A carousel's upright tube, 22.6 mm inside, ends short of the bracket that steadies it, and this piece bridges the gap in two cabinet heights. Taking the tube's 5.2 mm cross hole as datum, the tube's rim is 31 mm above it, a cap with a 22.1 mm bore sits on the piece's top end at 54 mm in the low cabinet and at 154 mm in the tall one, and a tray pin may cross the tube with its top 187 mm below. An M5 bolt through the hole fixes the piece, the cap pushes sideways with up to 120 N, and the piece must slide down inside the tube during assembly; 50,000 a year are called for, for use in damp kitchens.

Two heights from one piece means two cross holes 100 mm apart. The tall setting fixes the length: 154 mm above the bolt and 16 mm below it, so that the hole stays well away from the end. That gives 170 mm. In the low cabinet the piece reaches 116 mm below the bolt, clear of the tray pin.

It is mild steel tube, 22 mm outside, which leaves 0.6 mm of play in the outer tube to slide freely and 0.1 mm in the cap. Sawing, cross-drilling and zinc plating are all it needs.

Bending is worst in the tall cabinet, at the outer tube's rim: 120 N x 123 mm = 14.8 N·m. A 1.5 mm wall has a section modulus of 464 mm³, so the stress is 32 MPa, far below the steel's 235 MPa. The 5.2 mm holes give the M5 bolt 0.2 mm of play.

The model, in FreeCAD:

```python
"""Pole extension, upright, z = 0 at its lower end. The tube's cross hole meets z = 116 in the low cabinet and z = 16 in the tall one."""

import FreeCAD as App
import Part
from FreeCAD import Vector

HEIGHT = 700
LEG_H = 80
BOARD = 18
TOP = LEG_H + HEIGHT
SLIDER_D, SLIDER_WALL, SLIDER_L, LOCK_Z = 22, 1.5, 170, 700
EXTEND = 100  # a second hole, for the frame that is 800 high
LOCK_HOLE = 5.2
STAY_DROP = 8
STAY_Z = TOP - BOARD - STAY_DROP
SLIDER_Z = STAY_Z - SLIDER_L
SLIDER_HOLES = [(LOCK_HOLE, 0, LOCK_Z - SLIDER_Z - z) for z in (0, EXTEND)]
diameter = SLIDER_D
wall = SLIDER_WALL
length = SLIDER_L
holes = SLIDER_HOLES

pipe = Part.makeCylinder(diameter / 2, length).cut(
    Part.makeCylinder(diameter / 2 - wall, length)
)
for d, x, z in holes:
    pipe = pipe.cut(
        Part.makeCylinder(d / 2, 2 * diameter, Vector(x, -diameter, z), Vector(0, 1, 0))
    )

result = pipe
Part.show(result)
```
